Design the plate that a lock's key must lift at a place where its edge is uncut. Datum: the lock core's axis, x along the plate's slide.

- The core is Ø12.8 with a cross slot 5.2 × 1.0 mm. It turns in a Ø13 bore that has two grooves, 5.2 mm wide, to radius 8 at +x and −x.
- Without a key, a spring holds the plate's end on the +x groove's floor, and the core cannot turn. With the key home, both ends must lie inside the core.
- The key is 2 mm thick. Home, its spine is at x 3.35 and its edge here at x −3.15. Its tip enters at x 0.6 to 1.4.
- The spring is Ø1.8 and 8.5 mm long when free. It stands on a floor at x −3.5, centred 3.45 mm to one side, where the core gives room out to 4.8 mm.
- 200,000 a year.

The plate slides 1.7 mm between blocking and free. Its ends are arcs of 6.3 mm radius, so centred it hides inside the 6.4 mm core, and sprung out it reaches the groove's floor at 8.0.

The window's near edge is at x −3.15, exactly where the key's edge stops, so the key brings the plate to the middle. At rest that edge stands at −1.45, and the key's tip passes it easily. The far edge, at 5.15, stays clear of the spine. The window is 2.8 mm wide, which leaves 1.1 mm of metal at each side.

A square tab reaches 4.6 mm to one side and covers the whole coil. At rest the spring is 6.8 mm long, so it is already pressed by 1.7 mm.

Brass strip, 0.8 mm thick, slides well on zinc without plating. The plate is stamped and tumbled, with corners rounded to slide freely.

CAD program (CadQuery, mm):

```python
"""Wafer A."""

import math

import cadquery as cq

PLAY = 0.2  # between cast faces that slide, both sides together
CODE_STEP = 0.76
WAFER_R, WAFER_W, WAFER_T = 6.3, 5, 0.8
WAFER_OUT = 1.7  # how far its spring pushes a wafer off the middle
TAB_AT, TAB_W, TAB_TO, TAB_R = 1.6, 1.2, 4.6, 0.15  # a square shoulder, right across the spring and its pocket
KEY_T = 2
BLADE_W = 6.5


def wafer_blank():
    y = WAFER_W / 2
    x = math.sqrt(WAFER_R**2 - y**2)
    return (
        cq.Workplane("XY")
        .moveTo(-x, -y)
        .lineTo(x, -y)
        .threePointArc((WAFER_R, 0), (x, y))
        .lineTo(TAB_AT + TAB_W, y)
        .lineTo(TAB_AT + TAB_W, TAB_TO)
        .lineTo(TAB_AT, TAB_TO)
        .lineTo(TAB_AT, y)
        .lineTo(-x, y)
        .threePointArc((-WAFER_R, 0), (-x, -y))
        .close()
        .extrude(WAFER_T / 2, both=True)
        .edges("|Z")
        .filter(lambda edge: abs(edge.Center().x) > TAB_AT + 0.1)
        .fillet(0.4)
        .edges("|Z")
        .filter(lambda edge: abs(edge.Center().x - TAB_AT) < 0.1)
        .fillet(TAB_R)
    )


def make_wafer(steps):
    """The window's near edge lies on the key's cut, and presses the spine onto the keyway's floor; its far edge always clears."""
    near, far = steps * CODE_STEP - BLADE_W / 2 + PLAY / 2, BLADE_W / 2 + WAFER_OUT + PLAY
    window = (
        cq.Workplane("XY")
        .box(far - near, KEY_T + 4 * PLAY, 2 * WAFER_T)
        .edges("|Z")
        .fillet(0.4)
        .translate(((near + far) / 2, 0, 0))
    )
    return wafer_blank().cut(window)


result = make_wafer(0)
```
